Six of these close the sides of a drone's hub between its two plates, and keep spray off the wiring. Four of them also hold a lug for the canopy. Datum: the wall's centre.

- The plates are 2.5 mm thick and 50 mm apart. They may close by up to 0.6 mm when the arm clamps between them are tightened, and the wall must not stop that.
- Each plate has two slots for the wall, 2.8 mm wide and 18.8 mm long, centred 26 mm to either side.
- The arm clamps leave 98 mm of length between them.
- The canopy lug is 14 mm square with 2 mm corners and passes through the centre. It is bonded in.
- The front and rear walls have no lug. The camera's lead, 3 mm thick, passes through the centre of the front one; nothing passes through the rear one.
- Live leads lie close behind. The only load is the pull of a canopy screw.
- 720 a year, all alike.

A lightly loaded wall next to live leads should be light and should not conduct, so I use 2.5 mm phenolic laminate. Routing cuts it from sheet without a tool of its own.

The height decides whether the hub works. At 49.4 mm the body is 0.6 mm lower than the gap, so the bolts squeeze the arm clamps before the plates touch the wall. The 94 mm length leaves about 2 mm at each end.

Two 16 mm tabs reach 55 mm overall, through both plates to their outer faces. A round cutter would leave a fillet at each tab's root, and the plate would ride up on it; 4 mm reliefs there let the shoulders stay square. The 14.3 mm window gives the lug room for adhesive. All six walls have it, so there is only one part to stock.

With no lug, the front and rear walls would each have an open window 14.3 mm square in front of live leads. So a 24 mm square of self-adhesive rubber sheet goes over each of the two, on the outer face, before the hub is built, which leaves almost 5 mm to stick on all round. The front one is slit crosswise for the camera's lead.

Unsealed, the ends would leak too, on all six walls: two gaps of about 2 mm by 49.4 mm make 200 mm², as much as an open window. Up to 0.6 mm can also stay open along the plates. So once the clamp bolts are tight, a bead of neutral-cure silicone is run from outside round all four edges of every wall, and pressed into the reliefs, where the plates' slots open. Put on that late, it can't keep the plates from closing. It has to be cut with a knife before the plates can come apart again. Rubber and silicone are added at assembly, so the model below is the bare wall.

The part in CadQuery (millimetres):

```python
"""Hub wall. The origin is the centre of its inner face; Z points out of the hub."""

import cadquery as cq

PLATE_T, HUB_GAP = 2.5, 50
DECK = HUB_GAP / 2 + PLATE_T  # the plates' outer faces
CLAMP_SPLIT = 0.6
WALL_L = 94  # silicone fills the gaps at its ends, once the clamps are shut
TAB_W = 16
TAB_PITCH = 52
TAB_PLAY = 0.3
TAB_RELIEF = 4
LUG_W = 14
WALL_H = HUB_GAP - CLAMP_SPLIT  # the walls stand clear of the plates until the clamps are shut, so the bolts squeeze the tubes


def pair(pitch, y=0):
    return [(-pitch / 2, y), (pitch / 2, y)]


# the lug's window; a rubber square covers it on the front and rear walls
window = (
    cq.Workplane("XY")
    .box(LUG_W + TAB_PLAY, LUG_W + TAB_PLAY, PLATE_T, centered=(True, True, False))
    .edges("|Z")
    .fillet(2)
)

wall = (
    cq.Workplane("XY")
    .rect(WALL_L, WALL_H)
    .extrude(PLATE_T)
    .pushPoints(pair(TAB_PITCH))
    .rect(TAB_W, 2 * DECK)
    .extrude(PLATE_T)
    .pushPoints([(x + dx, s * WALL_H / 2) for x, _ in pair(TAB_PITCH) for dx, _ in pair(TAB_W + TAB_RELIEF) for s in (-1, 1)])
    .circle(TAB_RELIEF / 2)
    .cutBlind(PLATE_T)
    .cut(window)
)

result = wall
```
